This part lets a 2.5-inch drive ride in a tray made for 3.5-inch drives. In mm: u forward from the connector end, v from the drive's base, w from the side that both drives share.

The small drive fills u 0 to 100.5, v 0 to 15, w 0 to 69.85. It has M3 side holes at u 14 and 90.6, v 3; the tray's rail holds its w 0 side. The rails stand 102 apart. Their holes for 6-32 screws, 4 long, are at u 28.5 and 130.1, v 6.35, on both sides. Room: u up to 149, v -1 to 26.

Cooling air arrives from the front at w 18 to 60, v 3 to 22. Up to 60 N of connector force passes through. For shipping, the part lies turned over in the tray, screwed on one side only; its w 0 side then faces a 4.9 hole at u 130.1, v 19, across a 0.4 gap. In use, that side lies against a rail with a 5.4 hole at the same u and v. M3 heads: 5.5 x 0.8. 200,000 a year.

The small drive must keep its corner, so the part is an L round it: a deck across the front, an arm 31.75 mm wide beside the drive, and walls folded down to the rails. Galvanised steel, 1 mm, from a progressive die gives this in one piece, with round reliefs at the bend ends.

The inner wall at w 69.85 has two countersunk M3 holes, each in a 7 mm pad. The pads stand 0.5 mm past the drive's base. A notch in the outer wall lets the screwdriver reach the forward hole.

A 1 mm wall would hold only 1.3 turns of a 6-32 thread. Three press-in nuts give the length: two in the outer wall, one at the front of the w 0 side. The fourth place is taken by the drive.

The front wall has four windows of 14 x 18 mm, 1,000 mm² in all. A dimple 0.8 mm high bridges the 0.4 mm gap and drops into the rail's hole for shipping; its 45-degree flanks let it ride in and out. In use, the 5.4 mm hole in the rail at w 0 clears its 5.2 mm foot.

CAD program (CadQuery, mm):

```python
"""Adapter, deck up. From the brief's datum: x = 50.6 - w, y = 173.5 - u, z = v - 12.7, so the drive's base lies at z = -BASE_Z."""

import cadquery as cq

DRIVE_END, BASE_Z = 173.5, 12.7
BIG_W, BIG_Y, BIG_Z = 101.6, (DRIVE_END - 130.1, DRIVE_END - 28.5), BASE_Z - 6.35  # SFF-8301, 6-32 side holes
SMALL_W, SMALL_Y, SMALL_Z = 69.85, (DRIVE_END - 90.6, DRIVE_END - 14), BASE_Z - 3  # SFF-8201, M3 side holes
RAIL_X = 51
SMALL_HOLE = 4.2
SMALL_SINK = 5.5
AT, AR, CORNER_NOTCH, RELIEF = 1, 1.2, 4, 3.5
A_X0, A_X1 = -RAIL_X, BIG_W - RAIL_X
ARM_X = A_X1 - SMALL_W
SINK_PAD = 7  # metal round each of the inner wall's countersunk holes
A_FRONT, DECK_Y0, DECK_Y1, ARM_END, BRIDGE_Y0, BRIDGE_Y1, TAIL_Y = 25, 30.5, 66, 110.5, 139.5, 149.5, SMALL_Y[1] + SINK_PAD / 2
LIP = 3.4  # runs beside the window to the bridge
AIR_X, AIR_Z, AIR_W, AIR_H, AIR_PITCH, AIR_WINDOWS = -10, -1.2, 14, 18, 16.5, 4  # across the width of the pocket
NUTS = [(A_X0, BIG_Y[0], 1), (A_X0, BIG_Y[1], 1), (A_X1, BIG_Y[0], -1)]
NUT_HOLE = 4.75
DETENT_D, DETENT_H = 3.6, 0.8  # a dimple whose flanks ride over the rail; stowed, it rests in the 4.9 hole of the rail that it faces

top, skirt, leg = BASE_Z - AT, BASE_Z - AT - AR - 0.3, 5
bend = AT + AR  # outer radius of the bends


def side(x):
    return cq.Workplane("YZ", origin=(x, 0, 0))


def front(y):
    return cq.Workplane("XZ", origin=(0, y, 0))


def rect(u0, v0, u1, v1):
    return [(u0, v0), (u1, v0), (u1, v1), (u0, v1)]


def centred(u, v, w, h):
    return rect(u - w / 2, v - h / 2, u + w / 2, v + h / 2)


def pad(plane, points, depth, r):
    """Sketches an outline with corners of radius r, and extrudes it."""
    outline = cq.Sketch().polygon([*points, points[0]]).vertices().fillet(r)
    return plane.placeSketch(outline).extrude(depth)


def rounds(plane, places, d, depth):
    """Round bosses or holes."""
    return plane.pushPoints(places).circle(d / 2).extrude(depth)


def angle(plane, u0, u1, width):
    """A strip with one bend: a leg at u0, and a top that ends at u1."""
    return (
        plane.moveTo(u0, leg)
        .vLineTo(BASE_Z - bend)
        .tangentArcPoint((u0 + bend, BASE_Z), relative=False)
        .hLineTo(u1)
        .vLineTo(top)
        .hLineTo(u0 + bend)
        .tangentArcPoint((u0 + AT, BASE_Z - bend), relative=False)
        .vLineTo(leg)
        .close()
        .extrude(width)
    )


def channel(x, y0, y1):
    """A strip with two bends, from the outer wall to a leg at x."""
    return (
        front(y0)
        .moveTo(A_X0, leg)
        .vLineTo(BASE_Z - bend)
        .tangentArcPoint((A_X0 + bend, BASE_Z), relative=False)
        .hLineTo(x - bend)
        .tangentArcPoint((x, BASE_Z - bend), relative=False)
        .vLineTo(leg)
        .hLineTo(x - AT)
        .vLineTo(BASE_Z - bend)
        .tangentArcPoint((x - bend, top), relative=False)
        .hLineTo(A_X0 + bend)
        .tangentArcPoint((A_X0 + AT, BASE_Z - bend), relative=False)
        .vLineTo(leg)
        .close()
        .extrude(y0 - y1)
    )


wall_y, arm_y = A_FRONT + AT + 0.4, DECK_Y1 + RELIEF
inner_wall = [(arm_y, -BASE_Z), (TAIL_Y, -BASE_Z), (TAIL_Y, -3), (BRIDGE_Y1, 3.5), (BRIDGE_Y1, skirt), (arm_y, skirt)]

# deck, arm, bridge
adapter = (
    channel(A_X1, DECK_Y0, DECK_Y1)
    .union(channel(ARM_X, arm_y, ARM_END))
    .union(channel(ARM_X, BRIDGE_Y0, BRIDGE_Y1))
    .union(angle(front(ARM_END), A_X0, A_X0 + LIP, ARM_END - BRIDGE_Y0))
    .union(angle(front(DECK_Y1), A_X0, ARM_X - bend - 1, -RELIEF))
)
relief = cq.Workplane("XY", origin=(0, 0, top))
adapter = adapter.cut(rounds(relief, [(ARM_X - bend - 1, DECK_Y1 + RELIEF / 2)], RELIEF, AT))

adapter = (
    adapter.union(angle(side(A_X0 + CORNER_NOTCH), A_FRONT, DECK_Y0, BIG_W - 2 * CORNER_NOTCH))
    .union(pad(front(A_FRONT), rect(A_X0, -BASE_Z, A_X1, skirt), -AT, r=1))
    .union(pad(side(A_X0), rect(wall_y, -BASE_Z, BRIDGE_Y1, skirt), AT, r=1))
    .union(pad(side(A_X1), rect(wall_y, -BASE_Z, DECK_Y1, skirt), -AT, r=1))
    .union(pad(side(ARM_X), inner_wall, -AT, r=1))
    .cut(rounds(side(ARM_X), [(BRIDGE_Y0 - 1.2, skirt - 0.4)], 2.2, -AT))  # bend relief
    .cut(rounds(side(A_X0), [(BRIDGE_Y0 - 1.2, 7.5)], 2.2, AT))
)

for y in SMALL_Y:
    adapter = adapter.union(pad(side(ARM_X), centred(y, -SMALL_Z, SINK_PAD, SINK_PAD), -AT, r=1))
inside = cq.Workplane(cq.Plane(origin=(ARM_X - AT, 0, 0), xDir=(0, -1, 0), normal=(-1, 0, 0)))
adapter = (
    adapter.copyWorkplane(inside)
    .pushPoints([(-y, -SMALL_Z) for y in SMALL_Y])
    .cskHole(SMALL_HOLE, SMALL_SINK, 90, depth=AT)  # SFF-8201 side holes
)
adapter = adapter.cut(pad(side(A_X0), centred(SMALL_Y[0], -BASE_Z, 9, 17), AT, r=4))  # lets the screwdriver in

for x, y, way in NUTS:
    adapter = adapter.cut(rounds(side(x), [(y, -BIG_Z)], NUT_HOLE, way * AT))

dimple = side(A_X1).moveTo(BIG_Y[0], BIG_Z).circle(DETENT_D / 2 + DETENT_H).extrude(DETENT_H, taper=45)
adapter = adapter.union(dimple).cut(dimple.translate((-AT, 0, 0)))

for i in range(AIR_WINDOWS):
    adapter = adapter.cut(pad(front(A_FRONT), centred(AIR_X + i * AIR_PITCH, AIR_Z, AIR_W, AIR_H), -AT, r=1.5))

result = adapter
```
